Wanted: the strip behind the lock side of a panelboard's door opening, 848 mm high in a 2.5 mm steel front. Measure inboard from the opening's edge and backward from the front's back face.

- Door: when shut, its back is level with that face, its edge 1.5 mm inboard. The strip stops it.
- Latch bolt: 11 mm wide, tip 28.5 mm inboard, catch face 1.9 mm back. It withdraws 5 mm and must catch by 3 mm. The lock case starts 33.5 mm inboard.
- Inner cover: side flange 6.6 mm back, 9.5 to 28 mm inboard; end flanges 2.1 mm back, from 29.7 mm on. They may shift 3 mm sideways and must not touch, but no finger may pass.
- Vent baffles: 34 mm beyond the opening's ends.

Someone may tug the latched door with 60 N. Indoors, visible. We need 4,000 a year, and the hinge side takes 4,000 more of the same section.

The strip has to lie against the front, step back close to the cover's side flange, and return to the level of the door's back. One stepped section in 1.5 mm DC01 does it. Its sloping legs are only 5.2 mm long, too short to lie across the usual 12 mm brake die, and 8,000 lengths a year pay for rolls.

The free edge is 32 mm inboard. The bolt catches 3.5 mm behind it and clears it by 1.5 mm when withdrawn. The door shuts on a 6.5 mm ridge there, whose back stays 0.6 mm from the end flanges. Next to it a groove 4.5 mm deep comes within 0.6 mm of the side flange and stiffens the long free edge.

The outer 18 mm lap the front and are spot welded. If only 40 mm of length carried the tug, 60 x 30 / 15 mm³ = 120 MPa.

At 880 mm it laps the opening by 16 mm at each end and stops 18 mm short of the baffles.

The model, in build123d:

```python
"""Lock jamb. Its free edge lies on x = 0. The door shuts on its ridge, and the bolt catches behind it."""

import math
from build123d import *

SIDES = (-1, 1)
JAMB_T, JAMB_R, JAMB_DEPTH, JAMB_SLOPE = 1.5, 1, 4.5, 60
JAMB_RIDGE = 6.5
JAMB_GROOVE = 22.5
JAMB_W, JAMB_L = 50, 880


def formed(start, heading, moves, t):
    """Section of bent sheet along its middle line. A move is a straight length, or (degrees to the left, inside radius)."""
    at, way = Vector(*start), Vector(1, 0).rotate(Axis.Z, heading)
    with BuildSketch() as section:
        with BuildLine():
            left = way.rotate(Axis.Z, 90)
            Line(at - left * t / 2, at + left * t / 2)
            for move in moves:
                skins = [at + left * s * t / 2 for s in SIDES]
                if isinstance(move, tuple):
                    angle, radius = move
                    centre = at + left * math.copysign(radius + t / 2, angle)
                    for p in skins:
                        ThreePointArc(*[centre + (p - centre).rotate(Axis.Z, angle * f) for f in (0, 0.5, 1)])
                    at = centre + (at - centre).rotate(Axis.Z, angle)
                    way, left = way.rotate(Axis.Z, angle), left.rotate(Axis.Z, angle)
                else:
                    for p in skins:
                        Line(p, p + way * move)
                    at += way * move
            Line(at - left * t / 2, at + left * t / 2)
        make_face()
    return section.sketch


def fold_moves(corners, t, radius):
    """Start, heading and moves of a middle line through sharp corners, each bent at one inside radius."""
    legs = list(zip(corners, corners[1:]))
    headings = [math.degrees(math.atan2(b[1] - a[1], b[0] - a[0])) for a, b in legs]
    turns = [(b - a + 180) % 360 - 180 for a, b in zip(headings, headings[1:])]
    setbacks = [0, *((radius + t / 2) * math.tan(math.radians(abs(a) / 2)) for a in turns), 0]
    moves = []
    for i, leg in enumerate(legs):
        moves.append(math.dist(*leg) - setbacks[i] - setbacks[i + 1])
        if i < len(turns):
            moves.append((turns[i], radius))
    return corners[0], headings[0], moves


def folded(corners, t, radius=None):
    """Section of sheet folded through corners of its middle line; the inside radius is one thickness unless given."""
    return formed(*fold_moves(corners, t, radius or t), t)


def along_y(section, y0, y1, mode=Mode.ADD):
    """Extrudes a section drawn in x and z."""
    extrude(Plane.XZ.offset(-y0) * section, y1 - y0, dir=(0, 1, 0), mode=mode)


def span(size, middle=0):
    return middle - size / 2, middle + size / 2


JAMB_RUN = JAMB_DEPTH / math.tan(math.radians(JAMB_SLOPE))
JAMB_FOLD = [(x, z - JAMB_T / 2) for x, z in [(0, 0), (JAMB_RIDGE, 0), (JAMB_RIDGE + JAMB_RUN, -JAMB_DEPTH), (JAMB_RIDGE + JAMB_GROOVE - JAMB_RUN, -JAMB_DEPTH),
                                              (JAMB_RIDGE + JAMB_GROOVE, 0), (JAMB_W, 0)]]

with BuildPart() as jamb:
    along_y(folded(JAMB_FOLD, JAMB_T, JAMB_R), *span(JAMB_L))

result = jamb.part
```
